The nose of an 18.4 kg outdoor mower needs a replaceable guard that meets obstacles first, at up to 0.7 m/s. Sizes count from the ground under the middle of the rear axle, with y negative toward the nose. The guard hangs under the body shell from four bosses at (±150, −462) and (±205, −433), with 3.9 mm screws put in from below. The bosses end 22 mm below the shell's outer surface. Side guards adjoin at y −424. A radar cover takes the middle, from 82 mm height upward, 202 mm wide at its foot and 228 at its top. The lower edge should clear the ground by at least 40 mm. Gaps are 0.4 mm to the body shell and to the side guards, and 0.8 mm to the radar cover, which itself stands back 0.4 mm from the outline given here. It sees sun and hosing, and 3,000 are needed a year.

At 0.7 m/s the mower brings 4.5 J into a bump, and scuffs are certain. I mould the guard in black ASA, which is coloured right through and stands the sun, with a 3.8 mm wall.

It wraps round the nose in one curved piece, with its lower edge 46 mm above the ground. In the middle it is notched for the radar cover, and a strip 36 mm high runs on underneath to join the two sides. The upper edge turns in under the body as a flange, which hides the fixing.

The flange carries four cups, 14 mm across, whose 2.5 mm floors take the screws. Their 9.4 mm bores admit the heads from below, so a dealer can change the guard alone. The ends need draft for the mould, and those of the side guards lean 0.5° to the rear as they rise. If this guard's ends leaned 0.5° the other way, the gap would grow from 0.5 mm at the lower edge to about 2 mm at the body, where 0.4 mm is asked. So I lean them 0.5° to the rear as well, and the gap stays at 0.4 mm all the way up. The core shapes these ends instead of the cavity, and the mould parts along their outer edge.

The model, in CadQuery:

```python
"""Front bumper."""

import math
import cadquery as cq

BUMPER_WALL = 3.8
SEAM = 0.4  # the notch stands back so far from the radar cover's outline, and each end half as far from its seam, which lies at BUMPER_SEAM_Y 6 mm below the foot
BUMPER_Z = 46
BUMPER_SEAM_Y = -424
SMOOTH = 30
BODY_NET = (
    (((0, -374, 231), (28, -376, 230), (48, -392, 225), (58, -421, 215), (64, -451, 200), (68, -479, 183), (70, -505, 165), (71, -516, 100)),
     ((0, -356, 235), (45, -357, 234), (76, -381, 228), (93, -416, 216), (106, -450, 200), (114, -476, 182), (120, -499, 165), (123, -511, 100)),
     ((0, -335, 238), (55, -336, 238), (102, -366, 230), (132, -400, 218), (155, -432, 202), (173, -457, 183), (187, -478, 166), (191, -486, 100)),
     ((0, -312, 242), (64, -312, 242), (122, -345, 233), (162, -375, 222), (192, -399, 206), (214, -418, 187), (233, -435, 168), (242, -444, 100)),
     ((0, -288, 246), (72, -288, 246), (138, -314, 238), (178, -335, 227), (204, -352, 215), (229, -366, 198), (253, -381, 174), (265, -384, 100)),
     ((0, -262, 250), (78, -262, 250), (147, -278, 243), (180, -292, 235), (204, -305, 227), (219, -312, 209), (258, -320, 181), (271, -320, 100)),
     ((0, -232, 255), (82, -232, 254), (152, -238, 247), (174, -244, 243), (207, -250, 236), (217, -258, 208), (260, -266, 187), (273, -264, 100)),
     ((0, -200, 260), (84, -200, 259), (154, -200, 250), (169, -202, 251), (222, -207, 245), (231, -218, 180), (235, -220, 160), (246, -218, 100)),
     ((0, -165, 264), (85, -165, 263), (153, -165, 254), (173, -165, 263), (238, -165, 255), (253, -165, 190), (256, -165, 160), (264, -165, 100)),
     ((0, -110, 269), (85, -110, 268), (152, -110, 261), (191, -110, 279), (258, -110, 266), (271, -110, 226), (275, -110, 160), (279, -110, 100)),
     ((0, -55, 273), (85, -55, 272), (150, -55, 267), (209, -55, 293), (268, -55, 274), (276, -55, 248), (280, -55, 160), (283, -55, 100)),
     ((0, 10, 276), (85, 10, 275), (153, 5, 273), (216, 0, 297), (271, 0, 277), (278, 0, 250), (282, 0, 160), (285, 0, 100)),
     ((0, 108, 277), (85, 104, 276), (152, 92, 279), (212, 66, 293), (268, 56, 277), (275, 57, 250), (279, 58, 160), (282, 58, 100)),
     ((0, 192, 228), (85, 184, 225), (150, 160, 217), (205, 135, 210), (247, 110, 205), (255, 107, 188), (263, 104, 140), (269, 103, 100)),
     ((0, 212, 165), (85, 206, 165), (150, 190, 165), (203, 168, 165), (238, 146, 160), (247, 140, 148), (255, 134, 125), (263, 129, 100)),
     ((0, 224, 100), (87, 218, 100), (153, 202, 100), (208, 180, 100), (242, 159, 100), (250, 153, 100), (256, 148, 100), (261, 143, 100))),
    (*[SMOOTH] * 11, 14, 25, SMOOTH), (SMOOTH, 12, 13, 9, 12, 7))
BUMPER_NET = (
    (((0, -455, 156), (45, -455, 156), (92, -451, 158), (150, -430, 160), (190, -400, 160), (205, -368, 165), (205, -300, 180), (185, -228, 186), (185, -160, 204), (185, -90, 208)),
     ((0, -490, 149), (50, -490, 149), (103, -484, 152), (176, -459, 155), (224, -420, 151), (240, -375, 155), (240, -300, 169), (225, -226, 171), (235, -160, 186), (235, -90, 190)),
     ((0, -522, 125), (52, -522, 125), (108, -517, 125), (200, -491, 126), (269, -452, 123), (283, -381, 127), (287, -305, 134), (288, -228, 137), (288, -160, 140), (287, -90, 143)),
     ((0, -532, 79), (53, -532, 79), (111, -526, 79), (205, -507, 80), (279, -460, 82), (291, -381, 82), (292, -305, 84), (292, -228, 85), (291, -160, 86), (290, -90, 86)),
     ((0, -546, 71), (54, -546, 71), (113, -539, 71), (207, -512, 67), (281, -461, 68), (293, -381, 68), (294, -305, 68), (294, -228, 68), (293, -160, 68), (292, -90, 68)),
     ((0, -549, 30), (55, -549, 30), (114, -542, 30), (210, -519, 30), (289, -466, 30), (298, -381, 30), (298, -305, 30), (297, -228, 30), (296, -160, 30), (295, -90, 30))),
    (SMOOTH, 7, 7, 7), (*[SMOOTH] * 3, 22, *[SMOOTH] * 4))
RADAR_COVER = ((0, 82, 0), (101, 82, 16), (108, 124, 30), (114, 150, 0), (0, 150, 0))  # x, z
FRONT_FLANGE = ((0, -490, 0), (122, -484, 6), (138, -452, 8), (175, -446, 30), (213, -405, 20), (216, -235, 20), (196, -200, 10), (196, -164, 8), (232, -150, 0), (232, -80, 0), (0, -80, 0))
FRONT_BUMPER_BOSSES = ((150, -462), (205, -433))
CLEAR = 4.5
CUP_D = 14
CUP_BORE = 9.4
FLOOR = 2.5
SECTIONS = 60


def eased(points, backs):
    """The poles of a chain of points, with each corner cut back; a crease keeps a pole at its corner."""
    poles = [points[0]]
    for a, b, c, back in zip(points, points[1:], points[2:], backs):
        before, after = (b + (end - b) * min(back / (end - b).Length, 0.25 if back == SMOOTH else 0.36) for end in (a, c))
        poles += [before, after] if back == SMOOTH else [before, b, after]
    return poles + [points[-1]]


def fair(poles):
    """The smooth curve that follows these poles, its parameter counting the spans."""
    knots = [
        poles[0],
        poles[1] * (1 / 4) + poles[2] * (7 / 12) + poles[3] * (1 / 6),
        *[(a + b * 4 + c) * (1 / 6) for a, b, c in zip(poles[2:], poles[3:], poles[4:-2])],
        poles[-2] * (1 / 4) + poles[-3] * (7 / 12) + poles[-4] * (1 / 6),
        poles[-1],
    ]
    tangents = [(poles[1] - poles[0]) * 3, (poles[-1] - poles[-2]) * 3]
    return cq.Edge.makeSpline(knots, tangents=tangents, parameters=[float(k) for k in range(len(knots))], scale=False)


def surface(net, depth):
    """The symmetric surface of a net, set in by depth."""
    rows, row_backs, backs = net
    across = [eased([cq.Vector(-x, y, z) for x, y, z in row[:0:-1]] + [cq.Vector(*p) for p in row], (*backs[::-1], SMOOTH, *backs)) for row in rows]
    grid = [eased(column, row_backs) for column in zip(*across)]
    columns = []
    for i, column in enumerate(grid):
        poles = []
        for k, pole in enumerate(column):
            normal = (column[min(k + 1, len(column) - 1)] - column[max(k - 1, 0)]).cross(grid[min(i + 1, len(grid) - 1)][k] - grid[max(i - 1, 0)][k]).normalized()
            poles.append(pole - normal * (math.copysign(1, normal.z) * depth))
        curve = fair(poles)
        columns.append([curve.positionAt(k / 40, mode="parameter") for k in range(40 * (len(poles) - 3) + 1)])
    fine = list(zip(*columns))
    run = [0]
    for a, b in zip(fine, fine[1:]):
        run.append(run[-1] + sum((q - p).Length for p, q in zip(a, b)))
    sections = [fine[0]]
    i = 0
    for k in range(1, SECTIONS):  # at even steps: a loft through uneven sections bulges
        along = run[-1] * k / SECTIONS
        while run[i + 1] <= along:
            i += 1
        sections.append([p + (q - p) * ((along - run[i]) / (run[i + 1] - run[i])) for p, q in zip(fine[i], fine[i + 1])])
    sections.append(fine[-1])
    return cq.Solid.makeLoft([cq.Wire.assembleEdges([fair(section)]) for section in sections]).Faces()[0]


def under(net, depth):
    """All that lies below a net's surface."""
    return cq.Workplane(obj=cq.Solid.extrudeLinear(surface(net, depth), cq.Vector(0, 0, -320)))


def outline(points):
    """A closed wire in the XY plane from corners (x, y, radius)."""
    face = cq.Face.makeFromWires(cq.Wire.makePolygon([cq.Vector(x, y, 0) for x, y, _ in points], close=True))
    for x, y, radius in points:
        if radius:
            corner = min(face.Vertices(), key=lambda v: math.hypot(v.X - x, v.Y - y))
            face = face.fillet2D(radius, [corner])
    return cq.Workplane(obj=face.outerWire()).toPending()


def both(half):
    """The corners of a symmetric outline from those of its left half."""
    return [p for p in half if p[0]] + [(-p[0], *p[1:]) for p in half[::-1] if p[0]]


def height(face, x, y):
    """The height of a surface above a point, to the millimetre."""
    line = cq.Edge.makeLine(cq.Vector(x, y, 0), cq.Vector(x, y, 330))
    return round(sorted(v.Z for v in line.split(face).Vertices())[1])


def cup_bore(deep):
    """The room in a cup below its floor at z = 0, and the screw's hole through that floor."""
    return (
        cq.Workplane("XZ")
        .polyline([
            (0, FLOOR + 1),
            (CLEAR / 2, FLOOR + 1),
            (CLEAR / 2, 0),
            (CUP_BORE / 2, 0),
            (CUP_BORE / 2 + deep * math.tan(math.radians(1)), -deep),
            (0, -deep),
        ])
        .close()
        .revolve(360, (0, 0, 0), (0, 1, 0))
        .edges("%CIRCLE")
        .edges(cq.selectors.RadiusNthSelector(1))
        .fillet(0.5)
    )


# the bosses end 22 mm under the body's surface
body = surface(BODY_NET, 0)
seats = []
for x, y in FRONT_BUMPER_BOSSES:
    z = height(body, x, y) - 22
    seats += [(x, y, z), (-x, y, z)]

pedestal = cq.Solid.makeCone(CUP_D / 2, CUP_D / 2 + 80 * math.tan(math.radians(1)), 80, cq.Vector(0, 0, 0), cq.Vector(0, 0, -1))
pedestals = cq.Workplane("XY").pushPoints(seats).eachpoint(lambda loc: pedestal.moved(loc))

bore = cup_bore(88).val()
pedestal_bores = cq.Workplane("XY").pushPoints([(x, y, z - FLOOR) for x, y, z in seats]).eachpoint(lambda loc: bore.moved(loc))

# All that lies beyond the seam between the front and the side bumpers. Both ends lean to the rear as they rise, so the gap stays even.
seam_y = BUMPER_SEAM_Y - SEAM / 2
seam_cut = (
    cq.Workplane("YZ")
    .polyline([(seam_y, BUMPER_Z - 6), (seam_y + 1.4, 200), (seam_y + 500, 200), (seam_y + 500, BUMPER_Z - 6)])
    .close()
    .extrude(320, both=True)
)

notch = (
    outline(both(RADAR_COVER))
    .offset2D(SEAM, "intersection")
    .extrude(120)
    .rotate((0, 0, 0), (1, 0, 0), 90)
    .translate((0, -440, 0))
)

flange = outline(both(FRONT_FLANGE)).extrude(330)

within = cq.Workplane("XY").box(620, 150, 220 - BUMPER_Z, centered=False).translate((-310, -560, BUMPER_Z))

result = (
    under(BUMPER_NET, 0)
    .intersect(within)
    .union(pedestals)
    .cut(seam_cut)
    .cut(notch)
    .cut(flange)
    .cut(under(BUMPER_NET, BUMPER_WALL))
    .cut(pedestal_bores)
)
```
